A softwood rail runs along the rear of a small box. A webbing strap is screwed to its front face and holds back the lid. The part sought here is glued to that face and keeps the strap from biting into the wood.

Requirements, in mm from the lower left corner of the face to be covered:
- Face: 125 long, from the edge of a recess to the right wall, and 19 high.
- Strap screw, 2.2 thick, at 9 along and 13.5 up.
- The strap's neck is 9 wide. It runs up the face and turns 52° to the rear over the top edge.
- Pull: up to 80 N, if the strap alone held the lid.
- Moving rods pass beside the left end, so nothing may reach past it.
- Matt black, and it must stay so where the strap rubs.
- 10 a year.

What matters is the top edge. An 80 N strap that turns 52° presses on it with 2 × 80 × sin 26° = 70 N. The strap leaves the edge at 38° above level, so it bears on the front corner alone. With that corner rounded to 0.5, the pressure is 80 / (9 × 0.5) = 18 MPa, and on a sharp one it is higher still: enough to dent softwood across the grain. Phenolic laminate is much harder, and black all through, so rubbing doesn't expose another colour as it would with paint.

I rout it from 1 mm sheet as a plain 125 x 19 rectangle. It covers the face exactly and ends at the recess, clear of the rods. The rail behind gives it stiffness, so more thickness would add nothing. The only hole, 2.6 across, lets the strap's screw pass freely and grip in the rail.

A sharp corner of such hard laminate would fray the strap, so the top front edge is rounded to 0.5 radius along its whole length.

The model, in FreeCAD:

```python
"""Long strip."""

import FreeCAD as App
import Part
from FreeCAD import Vector

SMALL_CLEAR = 2.6
BOARD = 3  # fibreboard
FACING = 1  # black laminate
WIDTH = 210
REAR_H = 165
RAIL_H = 19
RAIL_Z = REAR_H - RAIL_H
RECESS_X = (38, 82)
STRAP_X = 91
STRAP_Z = 159.5
EDGE_R = 0.5  # top front edge, which the strap turns over


def holes(sketch, points, d):
    """Round holes in a sketch."""
    for x, y in points:
        circle = Part.Circle(Vector(x, y, 0), Vector(0, 0, 1), d / 2)
        sketch = sketch.cut(Part.Face(Part.Wire(circle.toShape())))
    return sketch.Faces[0]


sketch = Part.makePlane(WIDTH - BOARD - RECESS_X[1], RAIL_H)
sketch = holes(sketch, [(STRAP_X - RECESS_X[1], STRAP_Z - RAIL_Z)], SMALL_CLEAR)
strip = sketch.extrude(Vector(0, 0, FACING))
edges = [
    e
    for e in strip.Edges
    if abs(e.CenterOfMass.y - RAIL_H) < 1e-4 and abs(e.CenterOfMass.z - FACING) < 1e-4
]
strip = strip.makeFillet(EDGE_R, edges)

result = strip
Part.show(result)
```
